- Upper part of a sampling needle: it pushes the hollow lower part through a septum and stops sample from rising into the cold holder.
- Datum: the needle's tip, z upward.
- The hollow tube, 316 stainless, 1.5 outside and 0.7 bore, ends at z 53. Its upper gas hole, Ø0.5, has its axis at z 48.
- A holder grips the needle through a collar with a 1.55 bore, from z 168.5 to 174.5.
- Between them the needle slides through an O-ring and a 1.7 guide bore.
- Thrust is 80 N, or 130 N at stall. When the tip meets the septum, 82 mm are free between collar and guide.
- 210 °C at the lower end.
- Quantity: 600 a year.

If the tube ran on to the holder, vapour would condense in its cold end. So the upper part is solid: hard-drawn 316 wire of 1.5 mm, the tube's own diameter, so the O-ring slides over one smooth surface. The wire comes to size, so it is only cut to length and ground at one end.

The ground spigot is 0.66 mm across and 4 mm long. It centres the wire in the tube for a laser weld all round at z 53, and it ends 0.75 mm above the gas hole's edge, so hardly any dead space is left. The top ends flush with the collar, which is welded on.

Buckling decides whether 1.5 mm is enough. With the collar's end held and the guide as a pivot, 82 mm of wire carry 2.05 π² × 200,000 × 0.2485 / 82² = 149 N. That is above the 130 N stall, but not by much, so the real piercing force should be measured.

The model, in CadQuery:

```python
"""Needle plug. The needle's solid shank. Its weld shuts the tube 5 above the upper hole, inside the heated body, so that no sample reaches the cold end."""

import cadquery as cq

NEEDLE_D = 1.5
NEEDLE_BORE = 0.7
NEEDLE_L = 174.5
SIDE_HOLES = (14, 48)

SHANK_D = NEEDLE_BORE - 0.04
PLUG_Z = SIDE_HOLES[1] + 1
TUBE_END = SIDE_HOLES[1] + 5

wire = (
    cq.Workplane("XY", origin=(0, 0, PLUG_Z))
    .circle(SHANK_D / 2)
    .extrude(TUBE_END - PLUG_Z)
    .faces(">Z")
    .workplane()
    .circle(NEEDLE_D / 2)
    .extrude(NEEDLE_L - TUBE_END)
)

result = wire
```
